- Makes a row of small white LEDs inside a drone's body visible from the side at dusk.
- Datum: x outward from the body's centre line, y along it, z up from the ledge that the part sits on.
- Ledge: the top of a plastic wall, from x = 18.6 to 20.2 for y within ±19.6. It then bends inward to x = 16.2 to 17.7 at y = ±22.1, where upright walls close both ends.
- LED board: its face is at x = 18.3, with six LEDs looking outward over 26 mm, 0.8 mm above the ledge.
- A deck lies at z = 4.7. A battery strap about 2 mm thick must pass between it and this part.
- Sun, grass and an occasional crash.
- 2,000 a year.

The LEDs look straight outward, so the guide only has to be a clear bar in front of them. I mould it in clear PC, which takes knocks better than acrylic. It must be a UV-stabilised grade, because plain PC yellows in the sun.

The bar is 2.2 mm high. The LEDs sit 0.8 mm above the ledge, within that height, and 2.5 mm stays free above for the strap. It is 1.1 mm thick at the underside and 1.02 mm at the top. The inner face at x = 19.3 leaves 1.0 mm for the LEDs in front of their board, and the outer face stands 0.2 mm proud of the wall, 0.16 mm at the top, so light also leaves at a slant.

Both ends bend inward with the ledge. That doesn't locate the bar, because the ledge is flat and has no lip: a jig against the wall's outer face must hold it in place while the adhesive sets. At about 43 mm long it stays clear of the end walls. Corners have a 0.4 mm radius. The underside is flat: it is both the glued face and the mould's parting face, so no parting line crosses the visible side. Upright sides would scuff as the bar leaves the mould, so they have 1° of draft, narrowing upward, which takes 0.04 mm off each side at the top.

CAD program (CadQuery, mm):

```python
"""Light guide."""

import cadquery as cq

WALL_OUT = [(20.2, 19.6), (17.7, 22.1), (17.7, 29.3), (15.2, 31.9)]
GUIDE_H = 2.2
GUIDE_T = 1.1  # at the underside
LEAN = 0.04  # off each side at the top: 1° of draft


def both_ends(half):
    return [*half, *((x, -y) for x, y in reversed(half) if y)]


def inset(points, by):
    """A clockwise polygon with each side moved in."""
    moved = []
    for a, b, c in zip([points[-1], *points], points, [*points[1:], points[0]]):
        before = (cq.Vector(*b) - cq.Vector(*a)).normalized()
        after = (cq.Vector(*c) - cq.Vector(*b)).normalized()
        corner = cq.Vector(*b) + (before - after) * (by / before.cross(after).z)
        moved.append((corner.x, corner.y))
    return moved


(x0, y0), (x1, y1) = WALL_OUT[:2]
outer = [(x0 + 0.2, y0), (x1 + 0.5, y1 - 0.3)]
inner = [(x0 + 0.2 - GUIDE_T, y0 - 0.45), (x1 - 0.3, y1 - 1.05)]
bar = [*both_ends(outer[::-1]), *both_ends(inner[::-1])[::-1]]
guide = (
    cq.Workplane("XY")
    .polyline(bar)
    .close()
    .workplane(offset=GUIDE_H)
    .polyline(inset(bar, LEAN))
    .close()
    .loft(ruled=True)
    .edges(">>Z[1]")  # the edges between underside and top
    .fillet(0.4)
)

result = guide
```
